Design the pad that clamps a 55 x 1 strip while a 49.89 punch cuts through it. Datum: punch axis and the clamped strip's upper face.

Rails stand beside the strip, with inner edges at x = ±27.65 and tops at z = 7. The pad reaches down between them but must press on the strip, never on the rails. If no strip is in, it must not hit the die, 1 mm below zero. Spring-loaded noses limit it to y = ±47. A stop pin at (0, -35.5), 16 across, rises to z = 3.

The pad hangs under a plate at z = 35, which has M8 threads at (±41, ±28) and 10 mm dowel holes, 14 deep, at (±41, 6). It must go on one way only, and its dowels must be removable. The clamping force is 4.4 kN, 60 times a minute. When the punch is ground shorter, the pad must lose the same height. Ten a year.

A rib 54.6 wide and 7.3 deep reaches between the rails. The back of the pad then stays 0.3 above them, so all the force goes into the strip. Without a strip the back lands on the rails, with the rib still 0.7 off the die.

The bore is 50.4. That holds the strip to within 0.26 mm of the punch, about a quarter of its thickness. A slot 17 wide and 4 deep clears the stop pin by 1 mm in height.

The back is 110 wide, to take the M8 screws beside the rib, with their heads sunk 0.5 below its surface. The pad is 88 long, 3 mm short of the noses. Dowels sit in holes 23 deep with a floor 4.7 thick, and 6 mm holes let them be driven out.

I mill it from O1, harden it to 50 HRC and grind both faces. Height comes off the flat back, so the rib keeps its depth. The 30 mm dowels have 23 + 14 - 30 = 7 mm to spare in their holes, enough for 35 grinds of 0.2 mm. Holes 19 deep would spare only 3 mm, and after that the dowels would hold the pad off the plate. A dowel that sinks to its floor still reaches 30 - 23 = 7 mm into the plate of a new pad. Once more than 7 mm is ground off, grind the dowels shorter by whatever goes beyond that, and the M8 screws too if they bottom. A radius of 0.5 at the rib's root guards against cracks in hardening.

The part in CadQuery (millimetres):

```python
"""Stripper pad."""

import cadquery as cq

DISC_D = 50
STRIP_T = 1
PITCH = 52.5
DOWEL_D = 10
DOWEL_L = 30
DOWEL_IN = 12
PAD_DOWEL_Y = 6
DOWEL_SEAT = DOWEL_L - DOWEL_IN + 5  # 5 under the dowel and 2 over it let the back be ground down by 7
DRIFT_D = 6
HEAD_SUNK = 0.5
STOP_D = 16
STOP_Y = -(PITCH - DISC_D / 2 + STOP_D / 2)  # the head meets the web behind the last hole
RAIL_T = 8
PAD_BACK_W, PAD_L, PAD_T = 110, 88, 35  # hardened pad under the stripper; its back is ground down with the punch
PAD_W, PAD_R, PAD_SLOT_W, PAD_SLOT_DEEP = 54.6, 0.5, 17, 4  # its rib, which reaches between the rails
PAD_H = RAIL_T - STRIP_T + 0.3  # the rib clamps the strip with the back clear of the rails; without a strip the rails keep it off the die
PAD_BORE_D = DISC_D + 0.4
PAD_M = 8
PAD_SCREW_X = 41
PAD_SCREW_Y = 28
PAD_HOLE_D = 9
PAD_SEAT_D = 15
PAD_SEAT_Z = PAD_H + PAD_M + HEAD_SUNK


def four(x, y):
    return [(-x, -y), (x, -y), (x, y), (-x, y)]


PAD_SCREWS = four(PAD_SCREW_X, PAD_SCREW_Y)
PAD_DOWELS = [(-PAD_SCREW_X, PAD_DOWEL_Y), (PAD_SCREW_X, PAD_DOWEL_Y)]

back = cq.Workplane("XY", origin=(0, 0, PAD_H)).rect(PAD_BACK_W, PAD_L).extrude(PAD_T - PAD_H)
pad = (
    cq.Workplane("XY")
    .rect(PAD_W, PAD_L)
    .extrude(PAD_H)
    .union(back)
    .edges("|Y")
    .edges(cq.selectors.BoxSelector((-PAD_W / 2 - 1, -1, PAD_H - 1), (PAD_W / 2 + 1, 1, PAD_H + 1)))
    .fillet(PAD_R)
    .faces(">Z")
    .workplane(origin=(0, 0, 0))
    .hole(PAD_BORE_D)
)

# clears the stop pin
slot = (
    cq.Workplane("XY")
    .center(0, -PAD_L / 2)
    .slot2D(2 * (STOP_Y + PAD_L / 2) + PAD_SLOT_W, PAD_SLOT_W, 90)
    .extrude(PAD_SLOT_DEEP)
    .faces(">Z")
    .edges()
    .fillet(PAD_R)
)

pad = (
    pad.cut(slot)
    .faces("<Z")
    .workplane(origin=(0, 0, 0))
    .pushPoints(PAD_SCREWS)
    .cboreHole(PAD_HOLE_D, PAD_SEAT_D, PAD_SEAT_Z)
    .faces(">Z")
    .workplane(origin=(0, 0, 0))
    .pushPoints(PAD_DOWELS)
    .cboreHole(DRIFT_D, DOWEL_D, DOWEL_SEAT)
)

result = pad
```
